A small bolt locks the open arm of a folding drone, and this spring holds the bolt up and lets a finger draw it down. The spring lies against the underside of a frame plate; measured from the arm's pivot axis, an M2.5 screw with a 4.7 mm head clamps it at 0, and the bolt, 6 mm long and 8 mm wide, sits on it at 29 mm with an M2 screw from below. The bolt needs about 3 N of upward force at rest and must come down 2.3 mm to free the arm, while the locking load goes into the plate's slot and never into the spring. There is 35 mm of free height underneath for a fingertip, the drone works outdoors, and 2,000 are needed a year.

One strip can be spring, bolt carrier and finger tab. I cut it by laser from 0.46 mm stainless spring steel 301 and bend it.

It is 12 mm wide and bends from the edge of the screw head, 26.7 mm from the bolt. That gives 3 x 190,000 x 0.097 / 26.7³ = 2.9 N/mm. Set up 3 degrees before fitting, at a line 22 mm from the bolt, it is pressed flat by 1.15 mm and pushes with 3.3 N; its drawn shape is the fitted, flat one. With the bolt drawn, the total of 3.45 mm gives about 640 MPa, roughly half of what hard 301 stands.

The inner end is round about the pivot hole. Beyond the bolt, at 34 mm, the strip turns down 35 degrees over a 2 mm radius into a 9 mm tab, which a fingertip can hook from below. Its corners have a 4 mm radius, to spare the finger.

The part in CadQuery (millimetres):

```python
"""Latch leaf. It lies under the lower plate, held by the pivot post's screw and clocked by the bolt in its slot."""

import math
import cadquery as cq

FREE_M2 = 2.2
FREE_M25 = 2.7
LATCH_R = 29
LEAF = 0.46
LEAF_W = 12
LEAF_RADIUS = 2
TAB_FROM, TAB_ANGLE, TAB_L, TAB_CORNER = 34, 35, 9, 4


def bend(radius, angle, along=0):
    """Point in XZ at an angle round the bend, then along the tangent."""
    a = math.radians(angle)
    return (
        TAB_FROM + radius * math.sin(a) + along * math.cos(a),
        -LEAF - LEAF_RADIUS + radius * math.cos(a) - along * math.sin(a),
    )


outer = LEAF_RADIUS + LEAF
piece = (
    cq.Workplane("XZ")
    .moveTo(0, 0)
    .lineTo(TAB_FROM, 0)
    .threePointArc(bend(outer, TAB_ANGLE / 2), bend(outer, TAB_ANGLE))
    .lineTo(*bend(outer, TAB_ANGLE, TAB_L))
    .lineTo(*bend(LEAF_RADIUS, TAB_ANGLE, TAB_L))
    .lineTo(*bend(LEAF_RADIUS, TAB_ANGLE))
    .threePointArc(bend(LEAF_RADIUS, TAB_ANGLE / 2), (TAB_FROM, -LEAF))
    .lineTo(0, -LEAF)
    .close()
    .extrude(LEAF_W / 2, both=True)
    .faces(">X")
    .edges("not |Y")
    .fillet(TAB_CORNER)
)
piece = piece.union(cq.Workplane("XY").circle(LEAF_W / 2).extrude(-LEAF))

result = (
    piece.copyWorkplane(cq.Workplane("XY"))
    .pushPoints([(0, 0)])
    .circle(FREE_M25 / 2)
    .cutBlind(-LEAF)
    .copyWorkplane(cq.Workplane("XY"))
    .pushPoints([(LATCH_R, 0)])
    .circle(FREE_M2 / 2)
    .cutBlind(-LEAF)
)
```
